When a child holds a toy's arms, its last gear must slip instead of breaking. Design the piece that turns with the shaft, carries that gear and holds the clutch together as one unit.

Heights are along the shaft, from a fixed ring-shaped stop (8.6 to 10.8 mm across).
- The shaft is a steel hexagon, 4.5 mm across flats. The finished unit slides onto it.
- The gear's web is 1.8 mm thick and begins 2.4 mm up. Six radial ridges under it are 0.8 mm high, 2.5 mm wide at the root and 0.9 mm at the crest, and start 5.1 mm from the axis. The gear must be free to turn and to lift by 0.8 mm.
- A spring, 13 mm outside and 10.6 mm inside, presses on the web with 23 N, and 26 N when slipping. It is 16.8 mm long when fitted.
- A steel washer, 8 × 14 × 1 mm, backs the spring.
- A second stop is at 23.45 mm.

It should slip between 0.24 and 0.29 N m, greased. 200,000 a year, no loose fasteners.

If the half that lifts slid on the hexagon itself, the torque would press it against the flats and friction would lock it. So the dog stays put and gives the gear a round arbor to lift on, 8.2 mm at the foot and 7.8 mm at the top.

The foot is a flange of 13 mm, 2.2 mm thick, with six grooves that match the ridges. Their sides slope at 45°. At a mean radius of 5.8 mm, 23 N gives 0.13 N m without friction. Friction in the greased ramps, mesh and arbor raises that toward the target, which has to be tested.

Acetal suits the sliding and moulds without slides. A hexagonal socket, 4.55 mm across flats and 6 mm long, takes the torque. Above it the bore opens to 5.5 mm round, so only a short length has to fit the shaft.

The arbor's end is formed hot over the washer into a head of 10 mm, 1.25 mm thick. Under 26 N it bears less than 1 MPa, low enough for lasting load. The dog is 23.05 mm long, which leaves 0.2 mm at each stop.

CAD program (CadQuery, mm):

```python
"""Clutch dog. Z runs up the shaft; the first stop, from which the brief counts its heights, lies at Z = -7.3."""

import math
import cadquery as cq

DRAFT = 0.7
LEAST_DRAFT = 0.55
STAGES = [(-17.7, -15.2), (-14.5, -12), (-11.3, -7.8), (-7.1, -1.6)]  # lower and upper faces of the gear train's wheels; the last is the gear on this dog
SHAFT_AF = 4.5
CLUTCH_D, CLUTCH_TEETH = 13, 6
CLUTCH_TOOTH = (2.5, 0.9, 0.8)  # root, crest, height: ramps of 45 degrees
DOG_T, DOG_GRIP, DOG_SLIP, ARBOR_D = 2.2, 6, 0.05, 7.8  # the dog slides on the shaft, between the two stops
CLUTCH_WEB = 1.8
WASHER, STAKE = (8, 14, 1), (10, 1.25)  # DIN 988, and the head that is staked over it
SPRING_FITTED = 16.8

CLUTCH_Z = STAGES[3][0] + DOG_T  # where the output gear bears on the dog
SPRING_Z = CLUTCH_Z + CLUTCH_WEB
STAKE_Z = SPRING_Z + SPRING_FITTED + WASHER[2]


def growth(z0, z1, draft=DRAFT):
    return abs(z1 - z0) * math.tan(math.radians(draft))


def clutch_teeth(gap):
    """Radial ridges under the output gear's web, which ride out of the dog's grooves under too much torque."""
    root, crest, high = CLUTCH_TOOTH
    corners = ((1, root, CLUTCH_Z), (1, crest, CLUTCH_Z - high - gap), (-1, crest, CLUTCH_Z - high - gap), (-1, root, CLUTCH_Z))
    tooth = (
        cq.Workplane("YZ", origin=(ARBOR_D / 2 + 1.2 - 15 * gap, 0, 0))
        .polyline([(side * (wide / 2 + gap), z) for side, wide, z in corners])
        .close()
        .extrude(3)
    )
    return [tooth.rotate((0, 0, 0), (0, 0, 1), 360 * k / CLUTCH_TEETH) for k in range(CLUTCH_TEETH)]


low, (head, high), bore = STAGES[3][0], STAKE, SHAFT_AF + 1
top, grip_z = STAKE_Z + high, low + DOG_GRIP

# clutch disc, arbor and staked head
dog = (
    cq.Workplane("XZ")
    .polyline([
        (0, low),
        (CLUTCH_D / 2 + growth(CLUTCH_Z, low), low),
        (CLUTCH_D / 2, CLUTCH_Z),
        (ARBOR_D / 2 + growth(STAKE_Z, CLUTCH_Z, LEAST_DRAFT), CLUTCH_Z),
        (ARBOR_D / 2, STAKE_Z),
        (head / 2, STAKE_Z),
        (head / 2, top),
        (0, top),
    ])
    .close()
    .revolve(360, (0, 0), (0, 1))
)

for tooth in clutch_teeth(0.02):
    dog = dog.cut(tooth)

# hexagon that grips the shaft
dog = dog.cut(
    cq.Workplane("XY", origin=(0, 0, low))
    .polygon(6, 2 * (SHAFT_AF + DOG_SLIP) / math.sqrt(3))
    .extrude(DOG_GRIP)
)

# bore above the hexagon, with the lead-in at the hexagon's mouth
lead_r, lead = (SHAFT_AF + 0.2) / 2, 0.4
dog = dog.cut(
    cq.Workplane("XZ")
    .polyline([
        (0, grip_z - 2 * lead),
        (lead_r - lead, grip_z - 2 * lead),
        (bore / 2, grip_z),
        (bore / 2 + growth(grip_z, top + 1, LEAST_DRAFT), top + 1),
        (0, top + 1),
    ])
    .close()
    .revolve(360, (0, 0), (0, 1))
)

result = dog
```
